Where a coil turns round the end of a stator tooth, it needs an insulating saddle that guides and holds the wire. The tooth is 11 mm wide; its straight part runs from 36.5 to 55 mm from the motor's axis, and a 3 mm hole lies at 58 mm on its centre line. Film liners 0.25 mm thick lie against both sides of the tooth and stand 3 mm out of the iron. A needle lays 36 turns of 1.25 mm wire, which build up 2.5 mm high at the inner end and 7.4 mm at the outer. Nothing may come inside 34 mm, where the stator's bore begins, or outside 61.5 mm, where the housing is. A flat wiring board rests on the pieces 15 mm from the iron. The winding runs at about 115 °C and is later impregnated. With two to each of twelve teeth, 72,000 are used a year.

72,000 small identical insulators call for moulding. PBT with 30 % glass stays stiff at 115 °C and under the wire's tension.

The saddle is as wide as the tooth and 5.5 mm high, with top edges rounded to 2.5 mm, twice the wire's diameter, so the enamel is not bent sharply. It is hollowed from below, which leaves a top of 1.8 mm, like the rest, sides of 2 mm and, with the cheeks, ends of 2.3 mm. That is even enough to avoid sinks.

Two cheeks keep the turns in place. The inner one, 11 mm high, tops the 8 mm that saddle and wire reach there; its face is 34.6 mm from the axis, clear of the bore. The outer one is 15 mm high, above the 12.9 mm of the full coil, and carries the board.

A foot runs outward to 61 mm, with a tapered peg 2.8 mm thick that plugs into the hole. The peg places the piece, and the liners on both sides of the saddle keep it from swinging about the peg, until the wire ties it down.

The model, in build123d:

```python
"""Coil former."""

from build123d import *

INNER_DRAFT = 2.5
TOOTH_W = 11
TOOTH_TIP = 36.5
YOKE = 55
PEG_CIRCLE = 116
PEG_D = 2.8
PEG_L = 4
FORMER_WALL, FORMER_GAP, FORMER_DRAFT = 1.8, 0.1, 0.7
SADDLE_H, SADDLE_R = 5.5, 2.5
INNER_CHEEK, OUTER_CHEEK = (12, 11), (25, 15)  # width, height
FOOT_W, FOOT_END = 8, 61
BELOW = (Align.CENTER, Align.CENTER, Align.MAX)

inner, outer = TOOTH_TIP - FORMER_GAP, YOKE + FORMER_GAP
with BuildPart() as former:
    with BuildSketch():
        with Locations(((inner + outer) / 2, 0)):
            Rectangle(outer - inner + FORMER_WALL, TOOTH_W)
    extrude(amount=SADDLE_H, taper=FORMER_DRAFT)
    fillet(former.edges().group_by(Axis.Z)[-1].filter_by(Axis.X), SADDLE_R)
    for x, (width, height) in ((inner - FORMER_WALL / 2, INNER_CHEEK), (outer + FORMER_WALL / 2, OUTER_CHEEK)):
        with BuildSketch():
            with Locations((x, 0)):
                RectangleRounded(FORMER_WALL, width, 0.6)
        extrude(amount=height, taper=FORMER_DRAFT)
    with BuildSketch():
        with Locations(((outer + FOOT_END) / 2, 0)):
            RectangleRounded(FOOT_END - outer, FOOT_W, 1)
    extrude(amount=FORMER_WALL, taper=FORMER_DRAFT)
    with BuildSketch():
        with Locations(((inner + outer) / 2, 0)):
            RectangleRounded(outer - inner - 1, TOOTH_W - 2 * FORMER_WALL - 0.4, 1)
    extrude(amount=SADDLE_H - FORMER_WALL, taper=INNER_DRAFT, mode=Mode.SUBTRACT)
    with Locations((PEG_CIRCLE / 2, 0)):
        Cone(PEG_D / 2 - 0.2, PEG_D / 2, PEG_L, align=BELOW)

result = former.part
```
